This panel closes the right flank of a store robot's electronics bay, between a front and a rear cover whose edges stand 403.6 mm apart. Taking the top of the light ring beneath as zero, the neighbours' skins lean in by about 10 mm at 183 mm and 28 mm at 383 mm, where a hood starts 1 mm higher. Seen from above, the flank also closes in toward the front by 1.5°, so the front cover's edge lies 10.5 mm nearer the robot's middle than the rear cover's. The surfaces must run on without a step. Fixing points on the frame lie about 35 mm inside the skin, near the top and the foot, 32 and 367 mm behind the front cover's edge. It must be rated V-0, stand a 70 N push by hand and come off for service; 350 are needed a year.

The panel is straight from front to rear, but its lean grows with height, as the covers on both sides do. A flat sheet would leave a step at each seam, so it is thermoformed from 3 mm V-0 ABS. The tool is simple, and 350 parts a year would hardly repay an injection mould.

It has no openings, and all four edges lie in flat planes. So it needs only sawing to size, with no routing fixture. At 401.2 mm long it leaves 1.2 mm at each end, which takes up forming scatter and still looks like a seam. It is 381.6 mm high, with 0.4 mm below and 2 mm under the hood.

The curve up its height adds some stiffness against a hand. Inside it stays smooth, so clips can be bonded wherever the frame's fixing points call for them.

The part in build123d (millimetres):

```python
"""Side cover. The top of the light ring lies at z = 267, the front cover's edge at x = -232 and the robot's middle at y = 0; x runs to the rear."""

import math
from functools import cache
from build123d import *

WALL = 3  # thermoformed covers
SEAM = 1.2  # gap between two covers
FRONT, REAR = -1, 1
NOSE = {FRONT: 300, REAR: 288}  # from the origin to each end, at the light band
CROWN = {FRONT: 1500, REAR: 2000}  # radius of each end in plan
CORNER = {FRONT: 40, REAR: 100}
TAPER = {FRONT: 1.5, REAR: 3}  # the flanks close in from the rear seam, degrees
RUN_OUT = {FRONT: 520, REAR: 120}  # each forming tool runs on to here
HALF = 255  # half the width at the rear seam
SEAM_X, FRONT_SEAM_X, HOOD_Z = 171, -232, 650
BAND_Z = (255, 267)
COVER_LINE = [(0, 250), (10, 450), (30, 665)]


def tan(angle):
    return math.tan(math.radians(angle))


def level(z):
    """Sketch plane with x and y, looking up."""
    return Plane.XY.offset(z)


def span(x=(-900, 900), y=(-900, 900), z=(-900, 2200)):
    """A block between limits."""
    x, y, z = sorted(x), sorted(y), sorted(z)
    return Solid.make_box(x[1] - x[0], y[1] - y[0], z[1] - z[0], Plane(origin=(x[0], y[0], z[0])))


def flank_y(way, x, half=HALF):
    return half - way * (x - SEAM_X) * tan(TAPER[way])


def end_plan(way, nose, half, corner):
    """Plan of the front or rear of the body: a crowned end, two round corners and tapering flanks."""
    x = way * nose
    for _ in range(4):
        y = flank_y(way, x, half)
        x = way * (nose - CROWN[way] + math.sqrt(CROWN[way] ** 2 - y**2))
    far, wide = RUN_OUT[way], flank_y(way, RUN_OUT[way], half)
    with BuildSketch() as sketch:
        with BuildLine():
            ThreePointArc((x, -y), (way * nose, 0), (x, y))
            Polyline((x, y), (far, wide), (far, -wide), (x, -y))
        make_face()
        fillet(sketch.vertices().group_by(Axis.X)[0 if way == FRONT else -1], corner)
    return sketch.sketch


def stations(line, wall, count):
    """Points along a smooth line, moved inward by wall."""
    curve = Edge.make_spline([Vector(*p) for p in line])
    spots = [(curve.position_at(k / (count - 1)), curve.tangent_at(k / (count - 1))) for k in range(count)]
    return [(p.X + wall * t.Y, p.Y - wall * t.X) for p, t in spots]


def lofted_end(way, line, wall, count):
    with BuildPart() as body:
        loft([level(z) * end_plan(way, NOSE[way] - inset, HALF - inset, CORNER[way] - (inset + wall) / 2).face()
              for inset, z in stations(line, wall, count)])
    return body.part


@cache
def cover_body(way, wall=0):
    return lofted_end(way, COVER_LINE, wall, 4)


def shell(outer, inner, **limits):
    """The skin between two bodies, sawn to limits."""
    with BuildPart() as skin:
        add(outer)
        add(span(**limits), mode=Mode.INTERSECT)
        add(inner, mode=Mode.SUBTRACT)
    return skin.part


BETWEEN = (FRONT_SEAM_X + SEAM, SEAM_X - SEAM / 2)
COVER_Z = (BAND_Z[1] + 0.4, HOOD_Z - 1)

result = shell(cover_body(FRONT), cover_body(FRONT, WALL), x=BETWEEN, y=(0, 400), z=COVER_Z)
```
